- Gives the user of a linear axis a place to write the axis name, on top of the moving carriage.
- Sticks to a flat ABS cover, 77.5 mm long on top, with its end edges rounded by 0.5 mm.
- Two windows run along the cover, with 19.4 mm between them; load pads stand up through these.
- Tooling bolted to the pads passes 0.5 mm above the cover and must not touch the strip.
- Exposed to grease and wiping, indoors, 10 to 40 °C.
- 1,500 a year.

The tooling leaves only 0.5 mm, so this has to be a thin film. I choose self-adhesive PET, 0.2 mm thick, which leaves 0.3 mm free above it and stands up to grease and wiping better than paper.

The strip is 14 mm wide, so 2.7 mm of cover remains on each side before the windows and a slightly crooked strip still keeps clear of them. Lengthwise the top is flat for 76.5 mm, up to where the end edges begin to round, and an end bent over a radius would lift. A strip of that full length has nothing to spare: laid 0.5 mm off lengthwise, it reaches 0.5 mm over the rounding. So I make it 74.5 mm long, which leaves 1 mm of flat cover at each end. It is left blank for the name. A plain rectangle needs only a simple steel-rule die.

CAD program (CadQuery, mm):

```python
"""Label."""

import cadquery as cq

LABEL_W, LABEL_L, LABEL_T = 14, 74.5, 0.2  # a self-adhesive strip, left blank

result = cq.Workplane("XY").box(LABEL_L, LABEL_W, LABEL_T, centered=(True, True, False))
```
